Each of the four small gearmotors on a surgical arm's tool turns a sprung plastic disc, which engages the instrument. This piece joins the motor's shaft to that disc. Distances run forward from the motor's face.

1. Shaft: 4 mm, ending at 15 mm, with a flat 1.5 mm from its axis.
2. A 22 mm wide recess surrounds the shaft, its floor at 4 mm.
3. Disc: hexagon socket 10.04 mm across flats, with corners rounded to 1.3 mm. In use the socket runs from 9.2 mm to its floor at 17.7 mm. The disc must be free to slide back 2.2 mm while it is being turned.
4. Spring behind the disc: 16.5 mm outside, 14.5 mm inside, 3.8 N, with its rear end at 5.7 mm.
5. Torque: 0.35 N m, 0.46 at peak.
6. Forty a year.

One turned piece does three jobs: it grips the shaft, seats the spring and drives the disc. Free-cutting 303 suits bar turning with a milled hexagon, and slides dry in plastic.

The seat is 17 mm across and 1 mm thick. It carries the 16.5 mm spring and clears the recess floor by 0.7 mm. In front of it the hexagon measures 9.98 mm across flats, 0.06 mm under the socket, so the disc slides under 3.8 N. Its corners are turned down to 11 mm, because the socket's rounded corners reach only 11.2 mm.

At 10.5 mm long, the hub ends at 15.2 mm. The disc can then come back 2.5 mm before it touches, against the 2.2 mm needed, and 5.2 mm of full hexagon stays engaged in use, behind the 0.8 mm chamfer at the hub's end. An M3 set screw, 4.7 mm from the back, bears on the shaft's flat. A 3 mm long screw stays below the hexagon's face, so the disc passes over it.

CAD program (CadQuery, mm):

```python
"""Drive hub. Spring seat, and the hexagon that turns the drive disc, with a set screw on the motor shaft's flat.
Its back is at z = 0, which lies 4.7 mm in front of the motor's face; Z points forward."""

import math
import cadquery as cq

SMALL_LEAD = 0.3
RUN = 0.02  # taken off a shaft for a sliding fit
TOOL_MOTOR_SHAFT = 4
DRIVE_HEX, DRIVE_HUB_D, DRIVE_HUB_SEAT, DRIVE_HUB_L, DRIVE_SET_SCREW = 10, 11, (17, 1), 10.5, 4.7


b, r, (d, t), c = TOOL_MOTOR_SHAFT / 2, DRIVE_HUB_D / 2, DRIVE_HUB_SEAT, 0.8
hub = (
    cq.Workplane("XZ")
    .polyline([(b + SMALL_LEAD, 0), (d / 2, 0), (d / 2, t), (r, t), (r, DRIVE_HUB_L - c), (r - c, DRIVE_HUB_L), (b, DRIVE_HUB_L), (b, SMALL_LEAD)])
    .close()
    .revolve(360, (0, 0, 0), (0, 1, 0))
)
around_hex = (
    cq.Workplane("XY", origin=(0, 0, t))
    .circle(d / 2)
    .polygon(6, (DRIVE_HEX - RUN) / math.cos(math.radians(30)))
    .extrude(DRIVE_HUB_L)
    .rotate((0, 0, 0), (0, 0, 1), 30)
)
set_screw = cq.Workplane("YZ", origin=(0, 0, DRIVE_SET_SCREW)).circle(3 / 2).extrude(r)

result = hub.cut(around_hex).cut(set_screw)
```
